Please design the seat for the battery of a tracked carrier. The pack is 260 long (fore and aft), 520 wide and 220 high, weighs 46 kg, and stands on a 4 mm rubber mat. It is lowered from above by two people.

The seat is fixed to the hull's flat 4 mm steel floor. Two clamps over the pack press it down and hold it lengthwise; your part has to stop it sliding sideways. Their rods screw into 24 mm bosses on the floor, centred 150 ahead of and behind the pack's middle and 170 to either side.

Allow 2 g sideways, which is 900 N. The bay is dry, though some water may condense. Sixty a year.

Only sideways movement is left to this part, so a channel with two lips and open ends does it. It is laser-cut from 2 mm S235, folded twice on the brake and welded to the floor. Sixty a year doesn't pay for a pressing.

It is 530 wide outside, so 526 inside, which leaves 3 a side for lowering the pack by hand. Its length is the pack's, 260; the bosses begin 138 from the middle, 8 beyond its ends.

The lips are 30 high. The mat and the base take 6, so 24 stands beside the pack. With 900 N at the very top of one lip, the bending is 900 x 28 = 25 N m on a section of 260 x 2² / 6 = 173 mm³. That is 146 MPa, under the steel's 235.

A window of 170 x 410 takes out 1.1 kg. It leaves a rim 45 wide at the ends for the pack and mat to stand on.

The model, in CadQuery:

```python
"""Battery tray."""

import cadquery as cq

BATTERY = (260, 520, 220)
TRAY_T = 2
TRAY_WINDOW = (170, 410)


def channel(width, height, t, length):
    outside = (
        cq.Workplane("XY")
        .box(length, width, height, centered=(True, True, False))
        .edges("|X and <Z")
        .fillet(2 * t)
    )
    inside = (
        cq.Workplane("XY", origin=(0, 0, t))
        .box(length, width - 2 * t, height - t, centered=(True, True, False))
        .edges("|X and <Z")
        .fillet(t)
    )
    return outside.cut(inside)


window = (
    cq.Workplane("XY")
    .rect(*TRAY_WINDOW)
    .extrude(TRAY_T)
    .edges("|Z")
    .fillet(20)
)

tray = channel(BATTERY[1] + 4 * TRAY_T + 2, 30, TRAY_T, BATTERY[0]).cut(window)

result = tray
```
